The spindle of a drilling and milling machine, 300 a year, takes Morse 4 tools, held by an M16 drawbar from above or knocked out by their tang, and turns at 40 to 1,391 rpm with up to 333 N m, 5 kN upward and 1.5 kN sideways at the nose. Measured up from the nose, its quill holds taper roller bearings 32008 at 26 to 45 mm and 32007 at 269 to 287, a 59 mm felt ring at 20 to 25, a 40 mm lip seal at 53 to 60 and a drift window centred at 117.5; a 9 mm spacer, tab washer MB7 and nut KM7 (M35 x 1.5) preload the bearings from above. A sleeve with 6 x 26 x 30 splines drives it at 325 to 395 mm, stays still while the quill moves down 120 mm, and has a cap 518 mm up.

Torque enters through the splines and has to pass the 25.6 mm neck below them, which the drawbar's 17 mm bore makes hollow. There 333 N m gives 16 x 333,000 x 25.6 / (π x (25.6⁴ - 17⁴)) = 125 MPa of shear. That calls for a tempered alloy steel, 42CrMo4. It is turned, then milled and ground.

The splines are 186 mm long and end 498 mm above the nose, under the drawbar's head. With the quill fully down, 498 - 120 - 325 = 53 mm still engage.

The nose is 60 mm thick and steps down to a shoulder that carries the 5 kN into the lower bearing. From there to the upper bearing it narrows from 40 to 39 to 35 mm, and the splines are thinner still, so both bearings go on from the top.

A slot 12.2 x 39 mm across the top of the taper takes the tool's tang and the drift.

The model, in CadQuery:

```python
"""Spindle, upright; z counts from the machine's floor, and the nose is at 835."""

import cadquery as cq

PUSH = 0.02  # comes off the lip seal's land, so that the lower bearing slides over it
ROLLER_SEAT = 0.02
SPLINE_PLAY = 0.12
ROLLER_BEARINGS = {32008: (40, 68, 19, 19, 14.5), 32007: (35, 62, 18, 18, 14)}  # bore, outside, width, cone, cup
EDGE = 0.4  # broken edges of turned pieces
NOSE_Z = 835
SPINDLE_TOP = 1333
LOWER_BEARING_Z, UPPER_BEARING_Z = 880, 1104  # backs of the cups
SPINDLE_SPLINE = (6, 26, 30, 6)
PRELOAD_NUT = (35, 52, 8)
QUILL_SEAL = (40, 62)
QUILL_SEAL_Z = 895
PRELOAD_SPACER = (35.2, 44, 9)
TAB_SLOT = (6, 14.5)
PRELOAD_THREAD = 19
MORSE_4 = (31.267, 0.05194, 107)  # DIN 228 socket: gauge diameter, taper, depth
DRIFT_SLOT = (39, 12.2)
DRIFT_Z = NOSE_Z + 117.5
NOSE_D = 60
SPLINE_NECK = 6
PRELOAD_Z = UPPER_BEARING_Z + ROLLER_BEARINGS[32007][2]


def turned(profile):
    """Revolves (radius, z) corners about z."""
    return cq.Workplane("XZ").polyline(profile).close().revolve(360, (0, 0, 0), (0, 1, 0))


def stepped(start, *steps):
    """A shaft from (diameter, where it ends) steps."""
    profile, z = [], start
    for diameter, end in steps:
        profile += [(diameter / 2, z), (diameter / 2, end)]
        z = end
    return turned([(0, start), *profile, (0, z)])


def spline_section(spline, play=0):
    count, minor, major, width = spline
    return (
        cq.Sketch()
        .parray(major / 4, 0, 360, count)
        .rect(major / 2 + 1, width - play)
        .reset()
        .circle((major - 4 * play) / 2, mode="i")
        .circle((minor - play) / 2)
        .clean()
    )


shoulder, neck, (gauge, taper, depth) = LOWER_BEARING_Z - ROLLER_BEARINGS[32008][2], PRELOAD_Z + PRELOAD_THREAD, MORSE_4

spindle = stepped(
    NOSE_Z,
    (NOSE_D, shoulder - 1),
    (48, shoulder),
    (40 + ROLLER_SEAT, LOWER_BEARING_Z + 2),
    (QUILL_SEAL[0] - PUSH, QUILL_SEAL_Z + 2),
    (39, UPPER_BEARING_Z - 8),
    (35 + ROLLER_SEAT, PRELOAD_Z - 1),
    (PRELOAD_NUT[0], neck),
    (SPINDLE_SPLINE[1] - 0.4, neck + SPLINE_NECK + 1),
).faces("<Z").edges().chamfer(EDGE)

splines = (
    cq.Workplane("XY", origin=(0, 0, neck + SPLINE_NECK))
    .placeSketch(spline_section(SPINDLE_SPLINE, SPLINE_PLAY))
    .extrude(SPINDLE_TOP - neck - SPLINE_NECK)
)

# Morse 4 socket
socket = turned([
    (0, NOSE_Z),
    (gauge / 2, NOSE_Z),
    ((gauge - taper * depth) / 2, NOSE_Z + depth),
    (8.5, NOSE_Z + depth),
    (8.5, SPINDLE_TOP),
    (0, SPINDLE_TOP),
])

drift_slot = cq.Workplane("YZ", origin=(0, 0, DRIFT_Z)).slot2D(*DRIFT_SLOT, 90).extrude(NOSE_D, both=True)

# for the tab washer
tab_z = (PRELOAD_Z + PRELOAD_SPACER[2] + neck) / 2
tab_slot = (
    cq.Workplane("YZ", origin=(TAB_SLOT[1], 0, tab_z))
    .slot2D(2 * (neck + 1 - tab_z) + TAB_SLOT[0], TAB_SLOT[0], 90)
    .extrude(4)
)

result = spindle.union(splines).cut(socket).cut(drift_slot).cut(tab_slot)
```
